This part keeps water out of a robot's hull where a removable panel covers an opening in the tail.

- Faces: a flat painted steel wall and a flat 124 × 112 mm panel with 6 mm corner radii, both centred on the opening.
- Opening: 86 × 82 mm, with 5 mm corner radii.
- Gap: 2 mm, fixed by six nut heads of 10 mm diameter at x = ±53 and y = -46, 0 and 46 mm from the centre. The heads must stay in hard contact with the panel.
- Load: only the panel screws' clamping. The panel comes off for service and goes back on the same seal.
- Environment: outdoors at 0 to 40 °C, with mud, sun and immersion to 1 m.
- Quantity: 50 a year.

The gap is fixed by metal, so the seal has to be soft enough to close fully under a few screws. Closed-cell EPDM sponge does that, takes up no water and stands weather. At 3 mm free thickness it is squeezed by a third in the 2 mm gap.

It is cut flat from sheet in one piece, with no joint in the ring. The outline stays 0.5 mm inside the panel's edge all round. The inside follows the opening, which gives a band 14.5 mm wide at top and bottom and 18.5 mm at the sides.

Holes of 10.5 mm let the nut heads through, so no sponge is trapped under the stops. Water can reach the holes past the screws, so the narrowest seal that counts lies between a middle hole and the opening: 53 - 5.25 - 43 = 4.75 mm. That strip decides whether the joint holds at 1 m, and has to be tested.

The model, in FreeCAD:

```python
"""Panel gasket."""

import FreeCAD as App
import Part
from FreeCAD import Vector

LEFT, RIGHT = 1, -1
SIDES = (LEFT, RIGHT)
RIVET_NUT = {4: (6, 9, 12, (3.5, 10)), 5: (7, 10, 15, (5, 12.5))}  # closed-end and sealed: hole, head, length, where the thread begins and ends
GASKET_T = 3
GASKET_INSET = 0.5
PANEL = (124, 112)
PANEL_WINDOW = (86, 82)
PANEL_SCREWS = [(side * 53, up) for side in SIDES for up in (-46, 0, 46)]


def rounded_plate(width, height, radius):
    """A plate as thick as the gasket, centred on the origin, with round corners."""
    plate = Part.makeBox(width, height, GASKET_T, Vector(-width / 2, -height / 2, 0))
    corners = [e for e in plate.Edges if e.BoundBox.ZLength > GASKET_T / 2]
    return plate.makeFillet(radius, corners)


def holes(places, diameter):
    """Round holes through the gasket."""
    return [Part.makeCylinder(diameter / 2, GASKET_T, Vector(x, y, 0)) for x, y in places]


gasket = rounded_plate(*(size - 2 * GASKET_INSET for size in PANEL), 6)
gasket = gasket.cut(rounded_plate(*PANEL_WINDOW, 5))
gasket = gasket.cut(holes(PANEL_SCREWS, RIVET_NUT[5][1] + GASKET_INSET))

result = gasket
Part.show(result)
```
